- Purpose: the grip by which a gloved hand carries a 3 kg rotor. It also centres yoke and hub and guides a release button.
- Datum: floor of the yoke's upper recess, z = 0. The recess is 45.3 mm across and 3 mm deep, in a beam 31 mm wide.
- Below: a 12 mm bore through 14 mm of yoke and on into the hub, free down to z = −25.
- Four M3 × 22 screws at (±12, ±11.5), heads 5.5 × 3 mm, clamp handle and yoke to the hub with a 2.5 mm key from above.
- Button: 23.8 mm across, lower face at z = 28, travels 12 mm down to a stop. Its rod is 7.95 mm, on the axis.
- Return spring: 14 mm outside, 24 mm long when fitted, 12 mm pressed.
- Buckets lift past at |y| = 21. Ceiling at z = 60.
- 1,500 a year, autoclaved at 121 °C.

A spool does all of this in one turned piece of 303 stainless. The lower flange is 45 × 3 mm and fills the recess; its sides are milled flush with the 31 mm beam. An 11.98 mm spigot, 25 mm long, passes the yoke and enters the hub by 11 mm, so one diameter centres both.

Fingers hook under the top flange. At 40.5 mm across it clears a lifted bucket by 0.75 mm. The flanges are 27 mm apart, which lets a screw 25 mm long overall go in from the side. The key reaches it through a 3.5 mm hole above.

The neck is 26.5 mm across, to pass the screw heads, and leaves 1.25 mm round the button's 24 mm well. The well's floor at z = 16 stops the button after 12 mm. A narrower 15 mm seat goes down to z = 4 for the spring, and an 8 mm bore guides the rod.

The part in build123d (millimetres):

```python
"""Handle."""

from build123d import *

BEAM_Y = 15.5
FIT = 0.02
QUARTERS = [(1, 1), (-1, 1), (-1, -1), (1, -1)]
HANDLE_BOLTS = [(sx * 12, sy * 11.5) for sx, sy in QUARTERS]
M3_CLEAR = 3.4
BASE_D, BASE_T, NECK_D, GRIP_D, GRIP_T, HANDLE_H, KEY_HOLE = 45, 3, 26.5, 40.5, 4, 34, 3.5
SPIGOT_D, SPIGOT_L = 12, 25  # centres yoke and hub
WELL_D, WELL_Z, SPRING_SEAT_D, SPRING_SEAT_Z, ROD_D = 24, 16, 15, 4, 8
EDGE = 0.5
HANDLE_OUT = [((SPIGOT_D - FIT) / 2 - EDGE, -SPIGOT_L), ((SPIGOT_D - FIT) / 2, EDGE - SPIGOT_L), ((SPIGOT_D - FIT) / 2, 0), (BASE_D / 2, 0),
              (BASE_D / 2, BASE_T), (NECK_D / 2, BASE_T), (NECK_D / 2, HANDLE_H - GRIP_T), (GRIP_D / 2 - EDGE, HANDLE_H - GRIP_T),
              (GRIP_D / 2, HANDLE_H - GRIP_T + EDGE), (GRIP_D / 2, HANDLE_H - EDGE), (GRIP_D / 2 - EDGE, HANDLE_H)]
HANDLE_IN = [(WELL_D / 2 + EDGE, HANDLE_H), (WELL_D / 2, HANDLE_H - EDGE), (WELL_D / 2, WELL_Z), (SPRING_SEAT_D / 2, WELL_Z),
             (SPRING_SEAT_D / 2, SPRING_SEAT_Z), (ROD_D / 2, SPRING_SEAT_Z), (ROD_D / 2, -SPIGOT_L)]
UP = (Align.CENTER, Align.CENTER, Align.MIN)
DOWN = (Align.CENTER, Align.CENTER, Align.MAX)


def turned(outside, inside=None):
    """A body of revolution about Z; solid to the axis unless it has an inside."""
    with BuildPart() as body:
        with BuildSketch(Plane.XZ):
            Polygon(*outside, *(inside or [(0, outside[-1][1]), (0, outside[0][1])]), align=None)
        revolve(axis=Axis.Z)
    return body.part


with BuildPart() as handle:
    add(turned(HANDLE_OUT, HANDLE_IN))
    with GridLocations(0, 2 * BEAM_Y + BASE_D, 1, 2):
        Box(BASE_D, BASE_D, BASE_T, align=UP, mode=Mode.SUBTRACT)
    with Locations(*HANDLE_BOLTS):
        Cylinder(M3_CLEAR / 2, BASE_T, align=UP, mode=Mode.SUBTRACT)
        with Locations((0, 0, HANDLE_H)):
            Cylinder(KEY_HOLE / 2, GRIP_T, align=DOWN, mode=Mode.SUBTRACT)

result = handle.part
```
